This cover protects a junction board on a moving machine and anchors its leads; 200 a year. Positions are in mm from the middle of the board's top face.
- Board: 46 x 56 x 1.6, M3 standoffs at x ±19, y -24 and 12. A closed sheet lies 5.1 below the top face.
- Sockets, 4.5 wide: 10 long at (3.5, -8), 14 at (-6, 15.5), 16 at (5, -16), 22 at (0, -24). Plugs stand 8 high and must come out with the cover on.
- Machine connector: body 30.8 x 8.6, 12.5 high, flush with the edge at y 28; its shell stands out 6 more. A foam strip shuts the gap under the board at that edge.
- Lamp at (-17, -12), to be seen.
- Eight 2 mm leads and one of 3 mm turn down into the plugs. They must be gripped under a bar 28 x 7, held by two 2.9 mm tapping screws 22 apart.

Four odd openings, a collar and a lead anchor in one piece would need a costly mould for 200 a year. Printed in PA12 powder they need no tool, and the powder supports the overhangs.

The shell is 1.2 mm thick and stands 0.3 mm off the board all round. Its skirt stops 0.3 mm short of the sheet behind, so the screws pull it down on the board and nowhere else. Four bosses seat the M3 heads 2 mm above the board. Each socket has an opening with 0.3 mm of play, and the machine's connector has a collar open at the edge.

The leads lie in a solid saddle at y 3.5, between the sockets. It rises 19 mm, 11 above the plugs. The deepest grooves take 3.6 of that, which leaves 7.4 mm between the lowest leads and the plugs for the turn. Its five grooves are 0.4 mm shallower than the leads stacked in them, so the bar squeezes every one.

CAD program (CadQuery, mm):

```python
"""Board cover. z runs from the board's top face; the skirt stops just short of the sheet behind, and is open only for the machine's connector."""

import cadquery as cq

CLEAR = {2: 2.4, 3: 3.4, 4: 4.5, 5: 5.5}
COUNTERBORE = {3: 6.5, 4: 8, 5: 10}
BOARD_W = 46
BOARD_L = 56
BOARD_T = 1.6
BOARD_HOLES = [(x, y) for x in (-19, 19) for y in (-24, 12)]
CARRIER_T = 1.5
STANDOFF_L = 5
COVER_WALL = 1.2
COVER_H = 3.4
COVER_BOSS = 2
COVER_GAP = 0.3
COVER_W, COVER_L = (size + 2 * (COVER_WALL + COVER_GAP) for size in (BOARD_W, BOARD_L))
SOCKET_PITCH = 2
SOCKET_W = 4.5
SOCKETS = {  # pins, x, y; no two are alike, but a short plug can enter a longer socket, so mark each plug and its socket
    "valves": (4, 3.5, -8), "lift switches": (6, -6, 15.5), "ejector": (7, 5, -16), "slide": (10, 0, -24)}
DSUB_W = 30.8
DSUB_L = 8.6
LAMP = (-17, -12)
LEAD_D, SENSOR_LEAD_D = 2, 3
CLAMP_Y = 3.5
CLAMP_W = 28
CLAMP_L = 7
CLAMP_RISE = 19
CLAMP_SQUEEZE = 0.4
CLAMP_PILOT = 2.3
CLAMP_PILOT_L = 8
CLAMP_SCREW_XS = (-11, 11)
GROOVES = {  # x, diameter, leads one above the other
    "lift switches": (-6.5, LEAD_D, 2), "wing switches": (-3.5, LEAD_D, 2), "sensor": (0, SENSOR_LEAD_D, 1), "valves": (3.5, LEAD_D, 2), "ejector": (6.5, LEAD_D, 2)}


def block(xs, ys, zs):
    """A box between two values on each axis."""
    return cq.Workplane("XY", origin=(xs[0], ys[0], zs[0])).box(*(b - a for a, b in (xs, ys, zs)), centered=False)


def socket_length(pins):
    return (pins + 1) * SOCKET_PITCH


skirt, half_w, half_l = -(BOARD_T + STANDOFF_L - CARRIER_T - COVER_GAP), COVER_W / 2, COVER_L / 2
plug_x, plug_y = DSUB_W / 2 + COVER_GAP, BOARD_L / 2 - DSUB_L - COVER_GAP
top = cq.Workplane("XY", origin=(0, 0, COVER_H))

cover = (
    block((-half_w, half_w), (-half_l, half_l), (skirt, COVER_H))
    .edges("|Z").fillet(2)
    .cut(block((COVER_WALL - half_w, half_w - COVER_WALL), (COVER_WALL - half_l, half_l - COVER_WALL), (skirt, COVER_H - COVER_WALL)))
    .union(cq.Workplane("XY").pushPoints(BOARD_HOLES).circle(COUNTERBORE[3] / 2 + COVER_WALL).extrude(COVER_H))
    .copyWorkplane(top)
    .pushPoints(BOARD_HOLES)
    .cboreHole(CLEAR[3], COUNTERBORE[3], COVER_H - COVER_BOSS)
    .union(block((-plug_x - COVER_WALL, plug_x + COVER_WALL), (plug_y - COVER_WALL, half_l), (0, COVER_H)))  # a collar round the machine's connector
    .cut(block((-plug_x, plug_x), (plug_y, half_l), (skirt, COVER_H)))
)

# The clamp's saddle stands on the board; its grooves are shallower than the leads that lie in them.
saddle = cq.Workplane("XY", origin=(0, CLAMP_Y, 0)).rect(CLAMP_W, CLAMP_L).extrude(CLAMP_RISE).edges("|Z").fillet(2)
for x, diameter, count in GROOVES.values():
    saddle = saddle.cut(
        cq.Workplane("XZ", origin=(x, CLAMP_Y, CLAMP_RISE))
        .slot2D(2 * (count * diameter - CLAMP_SQUEEZE), diameter, 90)
        .extrude(CLAMP_L / 2, both=True)
    )

cover = (
    cover.union(saddle)
    .copyWorkplane(cq.Workplane("XY", origin=(0, CLAMP_Y, CLAMP_RISE)))
    .pushPoints([(x, 0) for x in CLAMP_SCREW_XS])
    .hole(CLAMP_PILOT, CLAMP_PILOT_L)
    .copyWorkplane(top)
    .pushPoints([LAMP])
    .hole(2)
)
for pins, x, y in SOCKETS.values():
    cover = cover.cut(
        cq.Workplane("XY", origin=(x, y, COVER_H))
        .box(socket_length(pins) + 2 * COVER_GAP, SOCKET_W + 2 * COVER_GAP, 2 * COVER_H)
    )

result = cover
```
